A motor lead has to reach the brush without solder. The brush slides in a brass tube, 7 x 10 mm outside, which stands 10.7 mm out of the inner end of its resin holder. Your part connects that tube to the lead. Datum: the holder's end face, on the tube's axis.

The lead ends in a flag receptacle for a 4.8 x 0.5 mm quick-connect tab. The current is 1.7 A rms at 180 V. The part is pushed on by hand from inside the end bell, toward the holder, and must then stay put through vibration and a tug on the receptacle. The tube's 10 mm side lies along the motor's shaft. The commutator turns 12 mm from the datum face, so keep well inside that. The turning coil ends swell to 4 mm from the face's plane, but only beyond 23 mm from the tube's axis, along the shaft. The air in there reaches about 100 °C and carries carbon dust. Each motor has two, which makes 20,000 a year.

One stamping can be both clip and tab. The tab standard sets the sheet at 0.5 mm. Phosphor bronze conducts and stays springy in the heat, and tin keeps the contacts clean.

The plate is 19 x 11 mm with a window 7.2 mm wide, which guides it across the 7 mm width of the tube. Two tongues 4 mm wide reach in from the window's ends, bent up 30° away from the holder. Their tips are set to overlap the tube by 0.1 mm on each side. They slide on easily and dig in when pulled back, like a push nut, and the same bite carries the current.

The tab leaves one long side and rises at 35°, so the receptacle clears the holder. The highest point is about 5 mm above the holder, 7 mm short of the commutator. Along the shaft the plate reaches only 9.5 mm from the tube's axis, so the coil ends pass clear of it.

Bends have an inner radius of 1 mm, two thicknesses. Reliefs beside the tongues run 1 mm past their bend lines, so the sheet does not tear.

The model, in build123d:

```python
"""Brush terminal. z = 0 lies on the holder. It is pushed over the guide inside the bell, and its two tongues bite like a push nut's."""

import math
from build123d import *

CUT = Mode.SUBTRACT
GUIDE_SECTION = (7, 10)
TERMINAL, TERMINAL_T, TERMINAL_CHAMFER, TERMINAL_BEND_R, PUNCH_R = (19, 11), 0.5, 1.5, 1, 0.3  # one on each guide takes its lead
WINDOW, TONGUE_W, TONGUE_ROOT, TONGUE_ANGLE, TONGUE_BITE = (16, 7.2), 4, 7, 30, 0.1
TAB_NECK, TAB_ROOT, TAB_ANGLE, TAB_SHOULDER = 7, 6, 35, 1
TAB_W, TAB_L, TAB_CHAMFER, DETENT_D, DETENT_AT = 4.8, 6.4, 0.8, 1.4, 3.2  # quick-connect tab 4.8 x 0.5, IEC 61210


def tan(degrees):
    return math.tan(math.radians(degrees))


def past_bend(root, angle):
    """The terminal's underside at the end of a bend that begins at root, and turns its y up by the angle."""
    rise = Pos(Z=TERMINAL_T + TERMINAL_BEND_R)
    return root * rise * Rot(X=angle) * rise.inverse()


def terminal_bend(root, width, angle):
    """Adds the bend, and gives the plane in which the strip goes on."""
    with BuildSketch(Plane(root * Rot(X=90))) as section:
        Rectangle(width, TERMINAL_T, align=(Align.CENTER, Align.MIN))
    revolve(section.sketch.faces(), (root * Pos(Z=TERMINAL_T + TERMINAL_BEND_R)).x_axis, angle)
    return Plane(past_bend(root, angle))


def tongue_length():
    reach = TONGUE_ROOT - GUIDE_SECTION[1] / 2 + TONGUE_BITE
    return reach / math.cos(math.radians(TONGUE_ANGLE)) - (TERMINAL_T + TERMINAL_BEND_R) * tan(TONGUE_ANGLE)


with BuildPart() as part:
    with BuildSketch() as plate:
        Rectangle(*TERMINAL)
        chamfer(plate.vertices(), TERMINAL_CHAMFER)
        Rectangle(TAB_NECK, TAB_ROOT, align=(Align.CENTER, Align.MIN))
        fillet(plate.vertices().group_by(Axis.Y)[-2].sort_by(Axis.X)[1:3], PUNCH_R)
        Rectangle(2 * TONGUE_ROOT, WINDOW[1], mode=CUT)
        with GridLocations(0, (WINDOW[1] + TONGUE_W) / 2, 1, 2):
            RectangleRounded(WINDOW[0], (WINDOW[1] - TONGUE_W) / 2, PUNCH_R, mode=CUT)
    extrude(amount=TERMINAL_T)
    for side in (1, -1):
        with BuildSketch(terminal_bend(Location((side * TONGUE_ROOT, 0), 90 * side), TONGUE_W, TONGUE_ANGLE)):
            Rectangle(TONGUE_W, tongue_length(), align=(Align.CENTER, Align.MIN))
        extrude(amount=TERMINAL_T)
    with BuildSketch(terminal_bend(Pos(Y=TAB_ROOT), TAB_NECK, TAB_ANGLE)) as tab:
        Rectangle(TAB_NECK, TAB_SHOULDER, align=(Align.CENTER, Align.MIN))
        Rectangle(TAB_W, TAB_SHOULDER + TAB_L, align=(Align.CENTER, Align.MIN))
        chamfer(tab.vertices().group_by(Axis.Y)[-1], TAB_CHAMFER)
        fillet(tab.vertices().group_by(Axis.Y)[1], PUNCH_R)
        with Locations((0, TAB_SHOULDER + DETENT_AT)):
            Circle(DETENT_D / 2, mode=CUT)
    extrude(amount=TERMINAL_T)

result = part.part
```
